The lid of a robot's control box has a folded skirt of 1.5 mm aluminium, which needs stiffening along its two long sides. Each side is a flap 341.6 mm long and 42 mm high, with open seams at the corners; its top edge is bent to a 3 mm outer radius. Two latch keepers, 18 mm wide and 26 mm high, are riveted to it 95 mm either side of the middle, their centres 17.5 mm above the skirt's lower edge, and each latch can pull with 300 N. When shut, the latches' wire bails pass 2 mm outside the skirt. Hands grip the lid here, outdoors. The stiffener must add no holes to the skirt; 20 are needed a year.

The bails leave 2 mm, so the stiffener is a flat frame of 1.5 mm sheet, which clears them by 0.5 mm. It is 5052-H32 like a usual folded lid, cut by laser and bonded on, so the skirt gets no further holes that could leak.

Bonded to the skirt, it doubles the metal to 3 mm along rim and ribs, which makes those strips about eight times as stiff in bending.

The frame is 336.5 × 36 mm, so it ends 2.5 mm short of the seams and stays below the bend. Rim and ribs are 4 mm wide. Ribs at 47.5 mm pitch give seven windows, each 43.5 × 28 mm. The pitch is half of 95 mm, so both keepers fall in the middle of a window, where their 26 mm height just fits.

Fingers hold the lid here, and the laser leaves sharp edges. All edges of the outer face, the windows' too, are therefore broken by 0.3 mm after cutting, before the frame is bonded on. Those of the bonded face lie against the skirt and stay square.

The model, in build123d:

```python
"""Lid side frame, about its middle: x runs along the skirt, y up, and z = 0 is the bonded face. Its lower edge, y = -18, lies flush with the skirt's."""

from build123d import *

BOX_T = 1.5
LATCHES_Y = (-95, 95)
RIB_PITCH, LID_RIB, LID_FRAME_H = LATCHES_Y[1] / 2, 4, 36  # rim and ribs round the lid's skirt
EDGE_BREAK = 0.3  # all round the outer face, where fingers hold the lid
windows = 7

with BuildPart() as frame:
    with BuildSketch():
        RectangleRounded(windows * RIB_PITCH + LID_RIB, LID_FRAME_H, 2)
        with GridLocations(RIB_PITCH, 0, windows, 1):
            RectangleRounded(RIB_PITCH - LID_RIB, LID_FRAME_H - 2 * LID_RIB, 2, mode=Mode.SUBTRACT)
    extrude(amount=BOX_T)
    chamfer(frame.edges().group_by(Axis.Z)[-1], EDGE_BREAK)

result = frame.part
```
